Please design the front half of a toy robot's right shoulder pod. It closes on a rear half in the upright plane through the shoulder axis. Distances run outward from the robot's middle.

- Torso: a 17 mm hole from 31.7 to 33.5 in which the pod turns. Inside, two stops stand 3.9 behind the axis, above and below it, at 11.0 to 13.4 radius and from 26.4 to 33. The arm must stop on them at 90° up and down.
- Hub: 12 across, with a 16 mm flange at 36 to 38.6 and an O-ring at 43.6, 13 outside.
- Upper arm: a hollow ball of 28.6, centred at 48.3 and 3.6 below the axis, and cut off at 46.1. Its brim, from 46.3 to 48.0, has a flat 15.1 above the centre, which reaches 11.5 to the front and to the rear. The arm must neither turn in the pod nor pull out.
- Rear half: two screw wells at 41.2, 14.0 below and 14.6 above the axis, each with a seat 4.8 across and 0.8 deep for a boss.
- A decorative lens sits on the front, on two 2.34 pegs at 40.6, 4.4 below and 7.5 above the axis.

A child may push 20 N at the muzzle, 80 from the axis. 100,000 a year.

The pod is a shell round three neighbours, so it is moulded in ABS with 1.8 walls and an outside radius of about 22.6, or 24.4 over the raised bands.

A neck of 16.6 turns in the torso's hole. On it a lug, 8 high and 3.3 thick, reaches forward to 13.4 radius and meets the stops. The push is 1.6 N m, or 130 N at 12.2 radius, and bends the lug to about 15 N/mm².

The inner wall sits behind the hub's flange and carries the pull. A rib bored to 12.4 squeezes the O-ring by 0.3 a side.

The ball's seat has 0.15 of play and closes in beyond the ball's middle, which traps it. A ledge lies over the ball's flat to keep the arm from turning. The same 1.6 N m lifts the flat's end, 11.5 from the middle, with 140 N. The ledge is about 1.4 thick, and the flat bears on it 3.8 from the web at the boss. Even spread over the ledge's whole length of 16, this would bend a bare ledge to about 100 N/mm², and ABS yields near 40. So a web, 1.2 thick at the parting, joins the ledge to the outer wall above it, at 47.2 and over the ledge's whole length, and the push goes straight into the wall. At the flat's end the web is 1.5 thick; if only 4 of its length carry the push, they are pressed to about 23 N/mm². Pushed the other way, the arm lifts the flat's rear end, so the rear half's designer is asked for the same web over the ledge there.

Two bosses of 4.6 take 2.3 mm screws from the rear half. The lens has a frame 0.8 proud. One of its holes is a slot, 0.3 longer, because lens and pod shrink differently.

The part in CadQuery (millimetres):

```python
"""Right pod front, built as the left one and mirrored.

The origin is on the shoulder axis in the robot's middle. In the result outward is -x, up is +y and forward is +z; it parts at z = 0.
"""

import math
import cadquery as cq

WALL = 1.8
RIB = 1.2
RIB_DRAFT = 0.7
PLAY = 0.15  # a side, between mouldings
PEG_SLOT = 0.3
SMALL = 2.3
SPIGOT = 0.8  # each boss enters its screw's well
PEG_D = 2.4
WEB_X = 26.4
POD = [(33, 0, 19.6, 0), (36, 0, 21.8, 0), (41, 0, 22.6, 3), (47, 0.2, 22, 8), (50.6, 0.8, 20, 12), (52.2, 1.4, 18.6, 13)]
POD_CAP = [(50.6, 1.4, 18.2, 13), (53.2, 2.4, 16.6, 13), (54.6, 3.4, 13.6, 13), (55.2, 4, 10, 13)]
POD_LIP = [(47, -25.6), (62, -25.6), (62, 20)]  # cut away, to blunt the edge round the ball
POD_FACE = [(33.9, 0), (33.9, 6), (34.9, 25)]  # (x, radius)
POD_RIB = [(39.6, 20), (41.2, 24.4), (48, 24), (50, 18.6)]  # (x, radius)
POD_LENS = [(36, 15, 4), (50, 15, 5), (46, -5, 2), (40.8, -8.6, 1.5), (36, -5, 2)]
POD_LENS_PEGS = [(40.6, -4.4), (40.6, 7.5)]
POD_SCREWS = [(41.2, -14), (41.2, 14.6)]
HUB_R = 6
POD_NECK_R, POD_NECK_X = 8.3, 27.3  # turns in the torso's wall
AIM_LUG_X = 30.9
AIM_LUG_HALF = 4
AIM_LUG_R = 13.4
HUB_RING_X = 43.6
BALL_X, BALL_DROP, BALL_R, BALL_RIM = 48.3, 3.6, 14.3, -2.2
FAR = 45  # beyond any wall


def tan(degrees):
    return math.tan(math.radians(degrees))


def oblong(a0, a1, b0, b1, radius=0):
    return [(a0, b0, radius), (a1, b0, radius), (a1, b1, radius), (a0, b1, radius)]


def outline(corners, grow=0.0, z=0.0):
    """The edges through corners at height z, moved outward by grow."""
    spots = [cq.Vector(c[0], c[1], z) for c in corners]
    turn = math.copysign(1, sum(a.x * b.y - a.y * b.x for a, b in zip(spots, spots[1:] + spots[:1])))
    runs = []
    for k, corner in enumerate(corners):
        a = (spots[k] - spots[k - 1]).normalized()
        b = (spots[(k + 1) % len(spots)] - spots[k]).normalized()
        tip = spots[k] + (a + b).cross(cq.Vector(0, 0, turn)) * (grow / (1 + a.dot(b)))
        if len(corner) < 3 or not corner[2]:
            runs.append([tip])
            continue
        radius = max(corner[2] + grow * math.copysign(1, turn * a.cross(b).z), 0.1)
        half = math.acos(a.dot(b)) / 2
        runs.append([tip - a * (radius * math.tan(half)),
                     tip + (b - a).normalized() * (radius / math.cos(half) - radius),
                     tip + b * (radius * math.tan(half))])
    edges = []
    for run, after in zip(runs, runs[1:] + runs[:1]):
        if len(run) > 1:
            edges.append(cq.Edge.makeThreePointArc(*run))
        edges.append(cq.Edge.makeLine(run[-1], after[0]))
    return edges


def prism(corners, z0, z1, draft=RIB_DRAFT, grow=0.0):
    """The outline drawn from z0 to z1, narrowing by draft on the way."""
    low = outline(corners, grow, z0)
    high = outline(corners, grow - abs(z1 - z0) * tan(draft), z1)
    rims = [cq.Wire.assembleEdges(low), cq.Wire.assembleEdges(high)]
    if any(any(corner[2:]) for corner in corners):
        return cq.Solid.makeLoft(rims, True)
    flats = [cq.Wire.makePolygon([a.startPoint(), a.endPoint(), b.endPoint(), b.startPoint()], close=True)
             for a, b in zip(low, high)]
    faces = [cq.Face.makeFromWires(wire) for wire in (*rims, *flats)]
    return cq.Solid.makeSolid(cq.Shell.makeShell(faces))


def rod(d, z0, z1, at, draft):
    """A pin of diameter d at z0, narrowing by draft toward z1."""
    plane = cq.Plane((at[0], at[1], z0), (0.8, 0.6, 0), (0, 0, 1))
    return cq.Solid.makeCone(d / 2, d / 2 - (z1 - z0) * tan(draft), z1 - z0).moved(cq.Location(plane))


def turned(profile, past=0.0):
    """A profile of (along, radius) turned about X: the front half, carried past the parting."""
    return (
        cq.Workplane("XZ")
        .polyline([(s, -r) for s, r in profile])
        .close()
        .revolve(360, (0, 0, 0), (1, 0, 0))
        .cut(cq.Workplane("XY", origin=(0, 0, -past - 100)).box(400, 400, 100, centered=(True, True, False)))
    )


def rib(a0, a1, b0, b1, tip=0.0, root=30.0):
    """A rib with these sizes at its tip, which thickens toward the wall."""
    return prism(oblong(a0, a1, b0, b1), tip, root, -RIB_DRAFT)


def ties(spots, angles, wide, long=9):
    """Webs that join bosses to the wall beside them, where a slit would be too narrow for steel."""
    return [rib(0, long, -wide / 2, wide / 2, 0.3)
            .rotate(cq.Vector(0, 0, 0), cq.Vector(0, 0, 1), angle)
            .translate(cq.Vector(at[0], at[1], 0))
            for at, angle in zip(spots, angles)]


def rings(rows, grow=0.0, past=0.0):
    """Half of a body through tilted rings."""
    wires = []
    for k, (x, drop, radius, tilt) in enumerate(rows):
        a, b = rows[max(k - 1, 0)], rows[min(k + 1, len(rows) - 1)]
        normal = cq.Vector(a[2] - b[2], b[0] - a[0], 0).normalized() * grow
        centre, r = cq.Vector(x + normal.x, -drop, -past), radius + normal.y
        up = cq.Vector(math.sin(math.radians(tilt)), math.cos(math.radians(tilt)), 0) * r
        wires.append(cq.Wire.assembleEdges([
            cq.Edge.makeThreePointArc(centre + up, centre + cq.Vector(0, 0, r + past), centre - up),
            cq.Edge.makeLine(centre - up, centre + up),
        ]))
    return cq.Solid.makeLoft(wires)


def pod_face(depth=0.0):
    """What lies inboard of the pod's inner face."""
    return turned([(25, 0), *((x + depth, r) for x, r in POD_FACE), (25, POD_FACE[-1][1])], 3)


def pod_room(depth=WALL, past=1.0):
    room = rings([*POD[:4], (50, 1, 19.8, 12), *POD_CAP[1:]], -depth, past)
    return cq.Workplane(obj=room).cut(pod_face(depth))


def pod_rib(up, sweep):
    """The band round the pod, from the seam at the top (up = 1) or the bottom (up = -1)."""
    return (
        cq.Workplane("XY")
        .polyline([(x, up * r) for x, r in POD_RIB])
        .close()
        .revolve(sweep, (0, 0, 0), (up, 0, 0))
        .rotate((44, 0, 0), (44, 0, 1), -3)
    )


# the shell
pod = (
    cq.Workplane(obj=rings(POD))
    .union(rings(POD_CAP))
    .cut(pod_face())
    .cut(prism(POD_LIP, -1, 30, -1))
    .union(pod_rib(1, 36))
    .union(pod_rib(-1, 32))
    .union(rings(POD, 0.8).intersect(prism(POD_LENS, 6, 30, 1, 1.3)))  # frame round the lens
    .union(turned([(POD_NECK_X, 0), (POD_NECK_X + 0.15, POD_NECK_R), (POD_FACE[-1][0], POD_NECK_R), (POD_FACE[-1][0], 0)]))
    .cut(pod_room())
)

# ribs and bosses, with their blind holes, cut off in the middle of the wall
rim = BALL_X + BALL_RIM - PLAY - 0.1
brim = BALL_R - BALL_DROP + 0.9
inside = [
    # grips the O-ring and backs the ball
    rib(HUB_RING_X - 1.1, HUB_RING_X + 1.1, -9.5, 9.5),
    rib(HUB_RING_X, rim, -9.4, -8.2),
    rib(HUB_RING_X, rim, 8.2, 9.4),
    rib(POD_SCREWS[1][0] + 1, rim + 2.4, brim, brim + RIB),  # the ball's brim lies against it
    rib(rim + 0.75, rim + 0.75 + RIB, brim + RIB / 2, FAR),  # takes the brim's push into the outer wall
    *ties(POD_SCREWS, (-90, 90), 3),
    *ties(POD_SCREWS, (62, -66), 2, long=5.6),
    # the posts that screws bite into; each stands over the parting by its spigot
    *(rod(2 * SMALL, -SPIGOT, FAR, at, -1) for at in POD_SCREWS),
]
pilots = [rod(0.8 * SMALL, -(SPIGOT + 0.4), 4 * SMALL, at, 0.6) for at in POD_SCREWS]
features = (
    cq.Workplane("XY")
    .newObject(inside)
    .combine()
    .cut(cq.Compound.makeCompound(pilots))
    .intersect(pod_room(WALL / 2, 1.5))
)
aim_lug = prism(oblong(POD_NECK_X + 0.3, AIM_LUG_X, -AIM_LUG_HALF, AIM_LUG_HALF, 0.4), HUB_R - 2, AIM_LUG_R, 0.55)
pod = pod.union(aim_lug).union(features)  # the lug stops the aim

# the lens's seat, with a round hole for the first of two pegs, and a slot for the second
lens_seat = cq.Workplane(obj=prism(POD_LENS, 7, 30, -1.0)).cut(rings(POD, 0.1))
peg_hole = cq.Workplane("XY", origin=(0, 0, 12)).moveTo(*POD_LENS_PEGS[0]).circle(PEG_D / 2).extrude(18)
peg_slot = (
    cq.Workplane("XY", origin=(0, 0, 12))
    .moveTo(*POD_LENS_PEGS[1])
    .slot2D(PEG_D + PEG_SLOT, PEG_D, 90)
    .extrude(18)
)
pod = pod.cut(lens_seat).cut(peg_hole).cut(peg_slot)

# openings for the ball and the hub. The hub's ends in a cone, on which the mould's halves shut.
ball = (
    cq.Workplane(cq.Plane((0, 0, 0), (0, 0, -1), (1, 0, 0)))
    .sphere(BALL_R + PLAY)
    .intersect(prism(oblong(BALL_RIM - PLAY, 30, -30, 30), -2, 30, 1))
    .translate((BALL_X, -BALL_DROP, 0))
)
r = HUB_R + PLAY
hub = turned([(WEB_X - r / 2, 0), (WEB_X, r), (40, r), (40, HUB_R + 0.2), (47, HUB_R + 0.2), (47, 0)], 1.7)
pod = pod.cut(ball).cut(hub)

result = pod.mirror("YZ")
```
